One lens group of a microscope objective must be shifted sideways by up to 0.15 mm during assembly, to correct the image, and then stay put for good. Its mount lies in a barrel bore of 16.4, between flat-ended neighbours at 0 and 10.9 that are later clamped together. Pins reach it at 5.3 through 1.5 holes in the barrel. The group is 14 across; its hollow rear face has its vertex at 1.6 and ends, 12.4 across, in a flat land at 0.94, and its rim runs to 8.5. The lens behind bulges 1.3 past zero, 11.2 across there. Room use at 5 to 40 °C; 2,000 a year.

Sideways freedom comes from the outside diameter. At 16.0 in a 16.4 bore the cell can move 0.2 each way, a little more than asked. The pins push at 5.3, close to the middle of its 10.9 length, so it slides without tipping. The length also sets the distance between the neighbours, and its flat ends carry the clamping force.

Inside, a 12.6 bore passes the light and the bulge of the lens behind. At 0.94 it steps out to form a flat seat for the group's land, which puts the vertex at 1.6.

The 14.04 bore ahead leaves 0.04 for glue and for centring the group. Cooling by 15 °C shrinks the brass by only 14 x 0.00002 x 15 = 0.004, so the glass isn't pinched.

I turn seat and rim in one chucking from brass C360, leaving a wall of nearly 1, and blacken the cell against stray light.

CAD program (CadQuery, mm):

```python
"""Middle cell."""

import math
import cadquery as cq

EDGE = 0.15
GLUE_PLAY = 0.04
CENTRING_PLAY = 0.4
BARREL_Z = 0.3
BARREL_BORE = 16.4
NUT_THREAD_Z = (0.8, 4.1)
NUT_Z = BARREL_Z + NUT_THREAD_Z[0]
NUT_L = 2.8
MIDDLE = dict(d=14, z=14.6, radii=(-29.6, 25.1, -12.5), thick=(4.3, 4.7), hollow=12.4, clear=12.6)
REAR_CELL_L = 9.1
MIDDLE_CELL_L = 10.9
MIDDLE_CELL_Z = NUT_Z + NUT_L + REAR_CELL_L


def sag(radius, d):
    """How far a spherical face stands ahead of its vertex at diameter d."""
    return radius - math.copysign(math.sqrt(radius**2 - d**2 / 4), radius)


seat = MIDDLE["z"] + sag(MIDDLE["radii"][0], MIDDLE["hollow"]) - MIDDLE_CELL_Z

result = (
    cq.Workplane("XY")
    .circle((BARREL_BORE - CENTRING_PLAY) / 2)
    .extrude(MIDDLE_CELL_L)
    .faces("<Z or >Z")
    .edges()
    .chamfer(EDGE)
    .faces(">Z")
    .workplane()
    .cboreHole(MIDDLE["clear"], MIDDLE["d"] + GLUE_PLAY, MIDDLE_CELL_L - seat)
    .faces(">Z")
    .edges(cq.selectors.RadiusNthSelector(0))
    .chamfer(EDGE)
)
```
